Each drive shaft of a food machine passes through a 4 mm frame plate, with wet food on one side and gears on the other. This part holds the shaft's bearings and seal. Distances run from the plate's food-side face toward the gears.

- Plate: 28.2 mm hole, three M3 threads on a 17 mm radius at 120°.
- Seal 12 x 22 x 7, from 0 to 7 mm.
- Two 6900 bearings (10 x 22 x 6) at 7 to 13 and 19 to 25 mm, with a loose spacer between their outer rings.
- A gear begins at 28 mm; its 12.5 mm nose reaches back to the inner ring at 25 mm.
- Worst load: 310 N of chain pull across the shaft, at 50 mm.
- The nearest neighbour of the same kind is 41.5 mm away, centre to centre.
- Bearings and seal are fitted from the food side on a bench.
- 2,400 are needed a year.

Both bearings must share one axis, so a single 22 mm bore takes seal, bearings and spacer. It ends at 25 mm against a 2 mm lip with a 19 mm hole, which stops the outer ring and lets the gear's nose through. The housing ends at 27 mm, 1 mm short of the gear.

I turn it from aluminium 6061-T6, with spigot and bore in one chucking so they run true to each other. The walls are 3 mm. The 28 mm spigot fills the plate's thickness, and a flange 40 x 5 mm seats on the gear side, where the screw heads stay dry. Neighbouring flanges clear by 1.5 mm.

Metal on metal doesn't seal the housing to the plate. Water can pass through the 0.1 mm gap round the spigot and through the M3 threads, which are open to the food side, and would then creep under a bare flange to the gears. So the flange's whole seating face and the screws' threads get a thin coat of food-grade silicone sealant. The screws are tightened while it is wet, so that the flange still seats squarely, and it cures before the machine is first washed. A housing that comes out for new bearings is cleaned and coated afresh.

The chain's moment at the flange is 310 x 46 = 14,300 N mm. If one screw held it alone, 37 mm from the far rim, it would carry about 390 N, which is light for an M3. The three holes are drilled in a jig.

The model, in build123d:

```python
"""Bearing housing."""

import math
from build123d import *

def polar(centre, radius, angle):
    return (centre[0] + radius * math.cos(math.radians(angle)), centre[1] + radius * math.sin(math.radians(angle)))


CLEAR = {3: 3.4, 4: 4.5, 5: 5.5, 6: 6.6}
RIGHT = 140
RIGHT_T = 4
SEAL_W = 7
BEARING_W = 6
BEARING_D = 22
SPACER_L = 6
BEARING_X = (RIGHT + SEAL_W, RIGHT + SEAL_W + BEARING_W + SPACER_L)
HUB_X = BEARING_X[1] + BEARING_W
HOUSING_D, HOUSING_FLANGE, HOUSING_BOLTS, HOUSING_WAYS = 28, 5, 17, (90, 210, 330)


def at_z(z):
    return Plane.XY.offset(z)


def outline(plane, corners, r=0):
    """A polygon; a corner's third number, or else r, rounds it."""
    with BuildSketch(plane) as sketch:
        Polygon(*[c[:2] for c in corners], align=None)
        for c in corners:
            if radius := c[2] if len(c) > 2 else r:
                fillet(sketch.vertices().sort_by_distance((c[0], c[1], 0))[0], radius)
    return sketch.sketch


def discs(plane, points, d):
    with BuildSketch(plane) as sketch:
        with Locations(*points):
            Circle(d / 2)
    return sketch.sketch


def cut(sketch, depth):
    extrude(sketch, amount=depth, mode=Mode.SUBTRACT)


def drill(plane, points, d, depth):
    cut(discs(plane, points, d), depth)


def turn(profile, mode=Mode.ADD):
    """Revolves (diameter, z) corners about z; a third number chamfers the corner."""
    points = []
    for before, corner, after in zip(profile[-1:] + profile, profile, profile[1:] + profile[:1]):
        p = Vector(corner[0] / 2, corner[1])
        ends = [p + (Vector(c[0] / 2, c[1]) - p).normalized() * corner[2] for c in (before, after)] if len(corner) > 2 else [p]
        points += [(e.X, e.Y) for e in ends]
    revolve(outline(Plane.XZ, points), Axis.Z, mode=mode)


bore, end, shoulder_z = HUB_X - RIGHT, HUB_X - RIGHT + 2, RIGHT_T + HOUSING_FLANGE
with BuildPart() as housing:  # two 6900 bearings and a lip seal; silicone sealant goes under the flange and on the screws' threads
    turn([(BEARING_D, 0, 0.5), (HOUSING_D, 0, 0.5), (HOUSING_D, RIGHT_T), (40, RIGHT_T, 0.3), (40, shoulder_z, 0.3), (HOUSING_D, shoulder_z),
          (HOUSING_D, end, 0.5), (19, end), (19, bore), (BEARING_D, bore)])
    drill(at_z(RIGHT_T), [polar((0, 0), HOUSING_BOLTS, way) for way in HOUSING_WAYS], CLEAR[3], HOUSING_FLANGE)

result = housing.part
```
